A flat voice coil drives the head arm of a disk drive, and this part joins it to the arm. Datum: the arm's pivot, with 0° toward the heads. The coil is 2.4 mm thick and roughly triangular, from 9.8 to 29.4 mm behind the pivot, with edges bevelled by 0.5 mm. The aluminium arm ends in two prongs of the same thickness, 14 mm behind the pivot, with a 0.8 mm groove inside. Coil and prongs are centred 0.9 mm off the arm's axis, on the 90° side. Magnets lie 3.6 mm apart round the coil. The part must also meet two rubber stops of 4 mm diameter, at 34 mm and 149° and at 36.5 mm and 191.5° with the arm at its zero position, after swings of -17° and +11°. A runaway arm brings an estimated 28 mJ to a stop. A 2 mm steel latch pin has to sit at 33 mm and 173.4°. Coil heat adds to a 75 °C surrounding. Yearly quantity: 2,000,000.

Glue alone would have to carry every seek, so I mould the part round coil and prongs in one shot. PPS-GF40 stays stiff at coil temperature and fills thin sections. It runs into the prongs' groove and laps the coil's bevels on both faces, which locks all three together.

The holder is exactly as thick as the coil, 2.4 mm, and leaves 0.6 mm to each magnet. The rim behind the coil is only about 1.1 mm wide, because weight out there costs inertia.

A tail about 8° wide sticks out from the rim. Its flanks lie where they touch the stops at -17° and +11°, and they reach 35 and 37.8 mm radius, past the middle of each sleeve. A crash would bend the tail at its root, so gussets spread the blow about 4° and 9° along the rim. I haven't shown that so thin a rim survives 28 mJ: moulded samples must be crashed hot against both stops before the part is released. The latch pin is glued in a 2.06 mm hole in the tail.

CAD program (OpenSCAD, mm):

```openscad
/*
Coil holder.

x runs from the pivot to the heads, y toward 90°, and z up from the drive's underside, so the part begins at z = 14.2.
STOPS holds angles in the drive, where the arm stands at 50°.
*/

$fn = 96;
CORNER_STEPS = 24;  // facets in each rounded corner
eps = 0.01;

function polar(r, angle) = [r * cos(angle), r * sin(angle)];

// The corners of one half and their mirror image, about the line y = middle.
function both_sides(corners, middle = 0) = concat(
    [for (c = corners) [c[0], middle + c[1], c[2]]],
    [for (i = [len(corners) - 1 : -1 : 0]) let (c = corners[i]) if (c[1] != 0) [c[0], middle - c[1], c[2]]]
);

ARM_ANGLE = 50;
SWING = [-17, 11];
BLOCK_BACK = -5.9;
COIL_Y = 0.9;  // fork and coil lie off the arm's axis, to balance a cable guide on the arm's other side
FORK = both_sides([[BLOCK_BACK, 5.3, 0], [-14, 10.6, 0.5], [-14, 7.6, 0.4], [-12.6, 7.8, 0.4], [-8.6, 4.8, 0.6]], COIL_Y);
// a sawn groove inside the fork, which the coil holder fills
KEY_AT = [-17.6, COIL_Y];
KEY_D = 20;
KEY_T = 0.8;
COIL_Z = 14.2;
COIL_T = 2.4;
COIL = both_sides([[-9.8, 4.8, 3], [-27.2, 11.4, 4], [-30.3, 0, 25]], COIL_Y);
COIL_EDGE = 0.5;
HOLDER = both_sides([[-7, 5.6, 0], [-14, 9.8, 0], [-27.9, 12.8, 5], [-31.5, 0, 25]], COIL_Y);
KEY_Z = COIL_Z + (COIL_T - KEY_T) / 2;
STOPS = [[34, 199], [36.5, 241.5]];
BUMPER_D = 4;
TAIL_ANGLES = [
    for (i = [0, 1])
        STOPS[i][1] + [1, -1][i] * asin(BUMPER_D / 2 / STOPS[i][0]) - ARM_ANGLE - SWING[i]
];
TAIL_ROOT = 30;
TAIL_RS = [35, 37.8];
// they spread a crash into the holder's rim: radius on each flank, and degrees to a root sunk in the rim
GUSSETS = [[31.2, -9], [32, 12]];
GUSSET_BLEND = 1.5;
TAIL_FLANKS = [
    for (i = [0, 1])
        let (a = TAIL_ANGLES[i], knee = GUSSETS[i][0], spread = GUSSETS[i][1])
        [
            concat(polar(TAIL_ROOT, a + spread), [0]),
            concat(polar(knee, a), [GUSSET_BLEND]),
            concat(polar(TAIL_RS[i], a), [0.5])
        ]
];
TAIL = concat(TAIL_FLANKS[0], [for (i = [2 : -1 : 0]) TAIL_FLANKS[1][i]]);
STRIKER_R = 33;
STRIKER = [2, 4];
STRIKER_AT = polar(STRIKER_R, (TAIL_ANGLES[0] + TAIL_ANGLES[1]) / 2);

// The points of an arc of radius r that rounds corner p, between its neighbours a and b.
function corner_arc(a, p, b, r) =
    let (
        u = (a - p) / norm(a - p),
        v = (b - p) / norm(b - p),
        half = acos(u * v) / 2,
        inward = (u + v) / norm(u + v),
        centre = p + inward * r / sin(half),
        middle = atan2(-inward[1], -inward[0]),
        sweep = sign(cross(p - a, b - p)) * (180 - 2 * half)
    )
    [for (i = [0 : CORNER_STEPS]) centre + polar(r, middle + sweep * (i / CORNER_STEPS - 0.5))];

function xy(corner) = [corner[0], corner[1]];

// An outline through (x, y, corner radius).
module outline(corners) {
    n = len(corners);
    polygon([
        for (i = [0 : n - 1])
            let (p = xy(corners[i]), r = corners[i][2])
            each r == 0 ? [p] : corner_arc(xy(corners[(i + n - 1) % n]), p, xy(corners[(i + 1) % n]), r)
    ]);
}

// A level plate, as thick as the coil and at its height, or thicker by extra on both faces.
module plate(corners, extra = 0) {
    translate([0, 0, COIL_Z - extra])
        linear_extrude(COIL_T + 2 * extra)
            outline(corners);
}

module fork() {
    difference() {
        plate(FORK, eps);
        translate([KEY_AT[0], KEY_AT[1], KEY_Z])
            cylinder(d = KEY_D, h = KEY_T);
    }
}

// The coil with its middle filled; its chamfers run on past both faces.
module coil_form() {
    hull() {
        translate([0, 0, COIL_Z + COIL_EDGE])
            linear_extrude(COIL_T - 2 * COIL_EDGE)
                outline(COIL);
        translate([0, 0, COIL_Z - eps])
            linear_extrude(COIL_T + 2 * eps)
                offset(delta = -COIL_EDGE - eps)
                    outline(COIL);
    }
}

module striker_hole() {
    translate([STRIKER_AT[0], STRIKER_AT[1], COIL_Z - eps])
        cylinder(r = STRIKER[0] / 2 + 0.03, h = COIL_T + 2 * eps);
}

difference() {
    union() {
        plate(HOLDER);
        plate(TAIL);
    }
    striker_hole();
    coil_form();
    fork();
}
```
